Under the edge of a steel lifting deck hangs a safety frame that rises when the deck sinks onto something, and this piece holds one of its four hanging screws and stops the frame at the end of its rise. Taking the screw's axis as datum, the deck's skirt has its inner face 12 mm outboard, the frame's bar below is 20 mm wide and centred on the axis, and a sensor's bracket, 30 mm wide, is carried with its face 24 mm inboard. The shoulder screw has an M6 thread 10 mm long, and if the sensors fail the bar may press up with 2 kN on one piece; the yearly need is 20.

The job comes down to a short, stiff cantilever that can be welded to a steel skirt at one end and carry a bracket at the other. A block of 10 mm S235, laser-cut to 36 × 30 mm, does it. The length is fixed by the two neighbours: 12 mm outboard of the screw and 24 mm inboard.

The thickness gives the M6 thread its full 10 mm, so the screw needs no nut above it, where the deck leaves little room for a spanner.

When the bar hits the underside with 2 kN, the lever to the skirt is 12 mm. That makes 24,000 Nmm on a section of 30 × 10² / 6 = 500 mm³, or 48 MPa, about a fifth of yield.

The width of 30 mm matches the sensor's bracket, so the weld between them runs the full edge. The hole is drilled and tapped after cutting.

The part in CadQuery (millimetres):

```python
"""Hanger tab."""

import cadquery as cq

LUG_T = 10
DECK_W = 800
DECK_T = 4
TRIP_W = 20
TRIP_IN = DECK_T + 2
TRIP_X = DECK_W / 2 - TRIP_IN
HANGER_AT = (TRIP_X - TRIP_W / 2, 550)
TAB_IN = 24
TAB_W = 30
TAB_OUT = DECK_W / 2 - DECK_T - HANGER_AT[0]

result = (
    cq.Workplane("XY", origin=(-TAB_IN, 0, 0))
    .box(TAB_IN + TAB_OUT, TAB_W, LUG_T, centered=(False, True, False))
    .edges("|Z")
    .fillet(2)
    .faces(">Z")
    .workplane(origin=(0, 0, 0))
    .hole(6)
)
```
